A floor robot's dust bin has a clip-on cover, and one seal under it must close the bin's rim and also the top of the filter that divides the bin, so that no dirty air slips over it. From the middle of the rear wall's outer face, the rim is 140 mm wide and 102 mm deep, with 6 mm corners, 1.6 mm walls and the two front corners cut off by 23 x 23 mm; the filter, flush with the rim, lies from 13.5 to 23.5 mm and fills the full width at its front. The closed cover stays 1.4 mm above the rim, the pressure across the filter can reach 1,300 Pa, the owner opens the cover by hand every few days, and production is 100,000 a year.

One flat piece with two windows seals both lines, so no joint is left where filter and wall meet. It is die cut from 2 mm soft foam, and at 1.4 mm it is squeezed by 30%, lightly enough for a cover closed by hand.

Outside, the foam follows the rim but stays 0.1 mm inside it, so it doesn't show or catch. The border is 3.9 mm wide on a 1.6 mm wall, so it still covers most of the wall's top when the cover sits 0.5 mm askew.

The bar across the filter runs from 13.5 to 24.5 mm. It covers the filter's whole 10 mm and 1 mm more on the dirty side. In front of it a large window leaves the dirt room its height; behind it a second window, 132 x 9.5 mm, does the same for the clean side. It saves no closing force, as foam there would hang over open space and not be squeezed.

The model, in build123d:

```python
"""Cover gasket. Seals the bin's rim, and the filter's top edge with its bar.

The origin lies midway across the bin, 57 mm in front of the rear wall's outer face; y points forward, and z = 0 is the foam's underside.
"""

import math
from build123d import *

CUT = Mode.SUBTRACT
GASKET_WIDE = 4
FOAM_T = 2
FILTER_Y = -43.5
FILTER_T = 8
BIN_X = 70
BIN_FRONT = 45


def oblong(x0, x1, y0, y1, r=0):
    return [(x0, y0, r), (x1, y0, r), (x1, y1, r), (x0, y1, r)]


def headings(corners):
    """For each corner: its point, its radius, the way in, the way out and the turn between them."""
    points = [Vector(c[0], c[1]) for c in corners]
    for k, point in enumerate(points):
        come, go = (point - points[k - 1]).normalized(), (points[(k + 1) % len(points)] - point).normalized()
        yield point, corners[k][2] if len(corners[k]) > 2 else 0, come, go, math.atan2(come.cross(go).Z, come.dot(go))


def grown(corners, grow):
    """Corners (x, y) or (x, y, radius), offset outward."""
    hand, out = math.copysign(1, sum(turn for *_, turn in headings(corners))), []
    for point, r, come, go, turn in headings(corners):
        point += Vector(come.Y + go.Y, -come.X - go.X) * (hand * grow / (1 + come.dot(go)))
        out.append((point.X, point.Y, r and max(r + grow * math.copysign(1, turn * hand), 0.3)))
    return out


def outline(corners, z=0, grow=0):
    """A sketch at height z through rounded corners."""
    bends = []
    for point, r, come, go, turn in headings(grown(corners, grow)):
        point += Vector(0, 0, z)
        reach = r * math.tan(abs(turn) / 2)
        bends.append((point - come * reach, point + (go - come).normalized() * (r / math.cos(turn / 2) - r), point + go * reach))
    edges = []
    for (start, middle, end), following in zip(bends, bends[1:] + bends[:1]):
        if (end - start).length > 1e-6:
            edges.append(Edge.make_three_point_arc(start, middle, end))
        if (following[0] - end).length > 1e-6:
            edges.append(Edge.make_line(end, following[0]))
    return Face(Wire(edges))


def slab(corners, z0, z1, grow=0, mode=Mode.ADD):
    """An outline extruded from z0 to z1."""
    return add(extrude(outline(corners, z0, grow), z1 - z0, dir=(0, 0, 1), mode=Mode.PRIVATE), mode=mode)


BIN = [(-BIN_X, -57, 6), (BIN_X, -57, 6), (BIN_X, 22, 6), (47, BIN_FRONT, 6), (-47, BIN_FRONT, 6), (-BIN_X, 22, 6)]
FELT_T = 2
COVER_WINDOWS = [[(x, max(y, FILTER_Y + FILTER_T + FELT_T + 1), r) for x, y, r in grown(BIN, -GASKET_WIDE)], oblong(GASKET_WIDE - BIN_X, BIN_X - GASKET_WIDE, -53, FILTER_Y, 2)]

with BuildPart() as gasket:
    slab(BIN, 0, FOAM_T, -0.1)
    for window in COVER_WINDOWS:
        slab(window, 0, FOAM_T, mode=CUT)

result = gasket.part
```
